A plasma torch must stand 64 mm to the side and 172.5 mm ahead of the lifter ram that carries it, and must come free when it hits something. The ram's lower end, 50 x 25 mm, has two M12 threads 25 mm apart, side by side. The torch sits in a spool: a 110 mm flange on top, a 66 mm waist below. A 96 mm collar, clamped round the spool 60 mm below the flange, ends the lift against this part's underside. Three 8 mm balls stand 3 mm out of the flange's underside on a 90 mm circle, one of them straight ahead; magnets and two inductive sensors between them face down. This part carries the flange, must return it to the same place every time, and must let it lift and tip. Torch and leads weigh 10 kg, and a jammed lifter presses with up to 1.2 kN. Spatter and heat come from below. Sixty are built yearly.

Magnets and inductive sensors both need steel beneath them, so the arm is S235 plate, 12 mm thick, laser-cut and zinc-plated.

Three radial vees, 90° wide and 4 mm deep, take the balls. Three balls in three vees touch at six points, which fixes the spool in one position and lets it lift straight out. The flange then floats 0.7 mm above the plate, so the magnets pull across a small gap and never touch. The vees are milled in one holding, to keep their angles true.

The ring is 112 mm across with a 72 mm bore, which leaves 3 mm around the waist for tipping.

A slanted neck about 53 mm wide joins the ring to the ram. The torch stands 160 mm ahead of the ram's front edge, so 1.2 kN would bend and twist the neck of a 10 mm plate with about 230 MPa. That is practically the 235 MPa yield, so a jam at full force might bend the arm, and a bent arm no longer returns the torch to its place. At 12 mm the stress is 230 x (10/12)² = 160 MPa, about two thirds of yield. The extra 2 mm lie on the underside and leave the spool 60 - 12 - 0.7 = 47 mm of lift. Two 13.5 mm holes take the M12 screws.

The model, in build123d:

```python
"""Plasma arm: origin on the torch's axis at the arm's underside, -y ahead; the ram's middle is at x = -64, y = 172.5."""

import math
from build123d import *

UP = (0, 0, 1)
RIGHT = (1, 0, 0)
CLEAR = {3: 3.4, 4: 4.5, 5: 5.5, 6: 6.6, 8: 9, 10: 11, 12: 13.5, 16: 17.5}


def grid(xs, ys, zs):
    return [(x, y, z) for x in xs for y in ys for z in zs]


def pair(half, middle=0):
    return (middle - half, middle + half)


def level(spots, x=None, y=None, z=None):
    """The same hole pattern on another face."""
    return [tuple(v if new is None else new for v, new in zip(spot, (x, y, z))) for spot in spots]


GUIDE_20 = dict(w=20, h=17.5, screw=5, seat=9, block=(44, 92, 30), holes=(32, 50), tap=5, deep=6)  # HGR20, HGH20HA
SADDLE_Y = (-80, -GUIDE_20["block"][2])
RAM_T = 25
RAM_Z = (-193, 105)
RAM_END_HOLES = grid(pair(12.5), [SADDLE_Y[0] - RAM_T / 2], [RAM_Z[0]])
TORCH_OUT, TORCH_Y, ARM_T = 64, -265, 12  # at 10 thick, a jammed lifter would bring the neck to yield
SPOOL_D = 110
ARM_BORE = 72
VEE_DEEP = 4


def facing(spot, way):
    """A place whose +z points along way."""
    return Location(Plane(origin=spot, z_dir=way))


def moved(place, spots):
    return [tuple((place * Pos(spot)).position) for spot in spots]


def bosses(spots, way, d, length, mode=Mode.ADD):
    with Locations(*(facing(spot, way) for spot in spots)):
        Cylinder(d / 2, length, align=(Align.CENTER, Align.CENTER, Align.MIN), mode=mode)


def holes(spots, way, d, depth):
    bosses(spots, way, d, depth, Mode.SUBTRACT)


def outline(corners):
    """A sketch through corners (u, v), or (u, v, radius) where they are rounded."""
    area = sum(a[0] * b[1] - b[0] * a[1] for a, b in zip(corners, [*corners[1:], corners[0]]))
    corners = list(corners if area > 0 else corners[::-1])
    points, bends = [Vector(c[:2]) for c in corners], []
    for before, corner, after, given in zip([points[-1], *points], points, [*points[1:], points[0]], corners):
        if len(given) > 2 and given[2]:
            a, b = (before - corner).normalized(), (after - corner).normalized()
            half = math.acos(a.dot(b)) / 2
            reach = given[2] / math.tan(half)
            bends.append([corner + a * reach, corner + (a + b).normalized() * given[2] * (1 / math.sin(half) - 1), corner + b * reach])
        else:
            bends.append([corner])
    edges = []
    for bend, following in zip(bends, [*bends[1:], bends[0]]):
        if len(bend) > 1:
            edges.append(Edge.make_three_point_arc(*bend))
        if (following[0] - bend[-1]).length > 1e-6:
            edges.append(Edge.make_line(bend[-1], following[0]))
    return Face(Wire(edges))


def along_x(sketch, x, mode=Mode.ADD):
    extrude(Plane.YZ.offset(min(x)) * sketch, abs(x[1] - x[0]), dir=RIGHT, mode=mode)


VEE_TURNS = (30, 150, 270)
PLASMA_ARM_HOLES = level(moved(Pos(-TORCH_OUT, -TORCH_Y), RAM_END_HOLES), z=0)

(a, y, _), (b, _, _) = PLASMA_ARM_HOLES
with BuildPart() as vee:
    along_x(outline([(0, ARM_T - VEE_DEEP), (VEE_DEEP, ARM_T), (-VEE_DEEP, ARM_T)]), (0, SPOOL_D / 2 + 2))
with BuildPart() as arm:
    with BuildSketch():
        Circle(SPOOL_D / 2 + 1)
        add(outline([(-30, 0), (30, 0), (b + 14, y - 20, 20), (b + 14, y + 14, 5), (a - 14, y + 14, 5), (a - 14, y - 20, 20)]))
        Circle(ARM_BORE / 2, mode=Mode.SUBTRACT)
    extrude(amount=ARM_T)
    holes(PLASMA_ARM_HOLES, UP, CLEAR[12], ARM_T)
    with Locations(*(Rot(0, 0, turn) for turn in VEE_TURNS)):
        add(vee.part, mode=Mode.SUBTRACT)

result = arm.part
```
